On a pair of yellow tin snips, 100,000 a year, this soft cover lies in the palm and takes a squeeze of up to 350 N. Positions are from the blade bolt's axis, x back and y outward from the centre line. The steel handle inside is a channel 12 mm wide with 4 mm outside corners. Its back is at y = 24.2 at x = 53, sloping inward by 1.2°, and its open edges go from (70, 6.1) through (148, 9.7) to (170, 17.8). It narrows from x = 170 to a 4 mm end at x = 181, and has a 5.2 mm hole through both walls at (96, 13.5). The tool must hang by this cover on a 4 mm shop hook. With the tool shut, the opposite grip's surface lies at about y = −8 near x = 165. A pocket limits the cover to y = 37, and the hand must not slip forward.

The hook decides the one unusual feature, a hanging eye. I put it on the inner side near the rear, where it is out of the palm and between the shut handles. It is 3.5 mm thick with a 5 × 8 mm hole, and it reaches about y = −2.5, clear of the opposite grip. It lies on the mould's parting plane, as does the guard, so neither needs a slide.

The material is injection-moulded TPE, soft in the hand and elastic enough to stretch over the channel. The core that forms the inside tapers by 0.6° a side, so the grip is tightest toward the tail. Two pips, about 0.4 mm proud, snap into the handle's holes; their hold is still to be tested.

The guard at x = 95.5 rises to y = 33.4, within the pocket's limit. The back is left smooth for the palm, and the inner side rises toward the end as the handle's tail narrows.

The part in FreeCAD (millimetres):

```python
"""Palm grip."""

import FreeCAD as App
import Part
from FreeCAD import Vector
from math import cos, radians, sin, tan

PIN_HOLE = 5.2
SHEET, WIDTH = 2, 12
BEND_R = 2  # the rounded back is two bends with a flat between them
BACK, BACK_SLOPE = (53, 24.2), -1.2  # the outside of the channel's back
BACK_L, TAIL_L = 128, 11  # the tail tapers through the bends to the flat of the back, and reaches into the grip's tip
LIP = [(70, 6.1, 10), (148, 9.7, 30)]  # inside the grip
TAIL_HOLE = (96, 13.5)  # takes the grip's pips; the handle is also hung for painting by it
PALM = [(85.5, 4.8, 26, 8.3, 1), (90, 4.8, 25.9, 8.3, 1), (100, 4.8, 25.8, 8.4, 1), (115, 4.9, 25.6, 8.6, 1), (130, 5.2, 25.2, 8.6, 1),
        (145, 6, 24.7, 8.4, 0.9), (159, 8, 24.3, 8.1, 0.8), (170, 11.5, 24.3, 7.6, 0.7), (178, 15.5, 25, 6, 0.65),
        (183.5, 19, 25.8, 4.2, 0.6), (186, 21.3, 25.7, 2.5, 0.55), (186.6, 22.5, 24.9, 1.2, 0.55)]
MOUTH_ROUND = 0.8
PALM_GUARD = 95.5
GUARD = [(20, 10, 7), (24.5, 6.2, 7.2), (27.3, 3.7, 7.5), (29.8, 3, 7.3), (32, 2.5, 6.4), (33.4, 1, 3.8)]  # y, half length, half thickness
HANGER, HANGER_LEAN, HANGER_OUT, HANGER_T = (165.7, 6.3), -8, (5.2, 8.8), 3.5
HANGER_IN, HANGER_SHIFT = (2.5, 4), -2
CORE_DRAFT = 0.6  # the room in a grip tapers from its mouth, to 0.9 tight a side at the handle's tail
CORE_LIP = (6.8, 9.7, 15, 19)  # its inner side at the mouth, at the bend of the lip, and where the tail begins and ends
PIP_H, PIP_TAPER = 0.5, 30  # a pip in each cheek drops into the handle's tail hole and keeps the grip on
HALF, OUTER_R = WIDTH / 2, BEND_R + SHEET


def on_back(along):
    return BACK[0] + along * cos(radians(BACK_SLOPE)), BACK[1] + along * sin(radians(BACK_SLOPE))


def back_y(x):
    return BACK[1] + (x - BACK[0]) * tan(radians(BACK_SLOPE))


def corner(x, y, z, r, start):
    """A quarter circle across X, from its centre, its radius and the angle it starts at."""
    angles = [radians(start + a) for a in (0, 45, 90)]
    return Part.Arc(*[Vector(x, y + r * cos(a), z + r * sin(a)) for a in angles])


def outline(x, inner, outer, half, r, inner_r=0.3):
    """A section of the core across X."""
    corners = [
        corner(x, outer - r, -half + r, r, -90),
        corner(x, outer - r, half - r, r, 0),
        corner(x, inner + inner_r, half - inner_r, inner_r, 90),
        corner(x, inner + inner_r, -half + inner_r, inner_r, 180),
    ]
    edges = []
    for last, arc in zip(corners[-1:] + corners[:-1], corners):
        edges += [Part.LineSegment(last.EndPoint, arc.StartPoint).toShape(), arc.toShape()]
    return Part.Wire(edges)


def quadrant(x, side, crown, high, full, lean):
    """A quarter of a section across X, from its side on Z = 0 to its crown. full: 0.55 is an ellipse, 1 nearly square."""
    points = [(x, side, 0), (x, side + lean * (crown - side), full * high), (x, crown + full * (side - crown) * (1 - lean), high), (x, crown, high)]
    curve = Part.BezierCurve()
    curve.setPoles([Vector(*p) for p in points])
    return curve.toShape()


def grip_section(x, inner, outer, half, full):
    crown = inner + 0.4 * (outer - inner)
    sides = [(inner, full), (outer, min(full, 0.7))]
    return Part.Wire([quadrant(x, side, crown, high, k, 0.03) for high in (half, -half) for side, k in sides])


def ellipse(centre, a, b):
    """An ellipse from its centre and its two half axes, in either order of length."""
    if b.Length > a.Length:
        a, b = b, -a
    return Part.Wire([Part.Ellipse(centre + a, centre + b, centre).toShape()])


def grip_core():
    """The room for the handle. It ends with the handle's tail."""
    mouth, tail, end = PALM[0][0] - 1, on_back(BACK_L - TAIL_L)[0], on_back(BACK_L)[0]
    rows = [(x, y, back_y(x), HALF - (x - mouth) * tan(radians(CORE_DRAFT)), OUTER_R) for x, y in zip((mouth, LIP[1][0], tail), CORE_LIP)]
    rows.append((end, CORE_LIP[-1], back_y(end), HALF - OUTER_R, 0.5))
    core = Part.makeLoft([outline(*row) for row in rows], True, True)
    pip_r = PIN_HOLE / 2
    for side in (1, -1):
        pip = Part.makeCone(pip_r, pip_r - PIP_H * tan(radians(PIP_TAPER)), PIP_H, Vector(*TAIL_HOLE, side * HALF), Vector(0, 0, -side))
        core = core.cut(pip)
    return core


def grip_outside():
    palm = Part.makeLoft([grip_section(*row) for row in PALM], True, False, False, 8)
    mouth = min(palm.Faces, key=lambda f: f.CenterOfMass.x)
    palm = palm.makeFillet(MOUTH_ROUND, mouth.Edges)

    guard = Part.makeLoft([
        ellipse(Vector(PALM_GUARD, y, 0), Vector(long, 0, 0), Vector(0, 0, half))
        for y, long, half in GUARD
    ], True, False, False, 8)

    rings = [
        ellipse(Vector(0, y, 0), Vector(a, 0, 0), Vector(0, b, 0))
        for y, (a, b) in ((0, HANGER_OUT), (HANGER_SHIFT, HANGER_IN))
    ]
    eye = Part.makeFace(rings, "Part::FaceMakerBullseye").extrude(Vector(0, 0, HANGER_T / 2))
    top = max(eye.Faces, key=lambda f: f.CenterOfMass.z)
    eye = eye.makeFillet(1, top.Edges)
    eye = eye.fuse(eye.mirror(Vector(0, 0, 0), Vector(0, 0, 1)))
    eye = eye.rotated(Vector(0, 0, 0), Vector(0, 0, 1), HANGER_LEAN).translated(Vector(*HANGER, 0))

    return palm.fuse(guard).fuse(eye)


result = grip_outside().cut(grip_core()).removeSplitter()
Part.show(result)
```
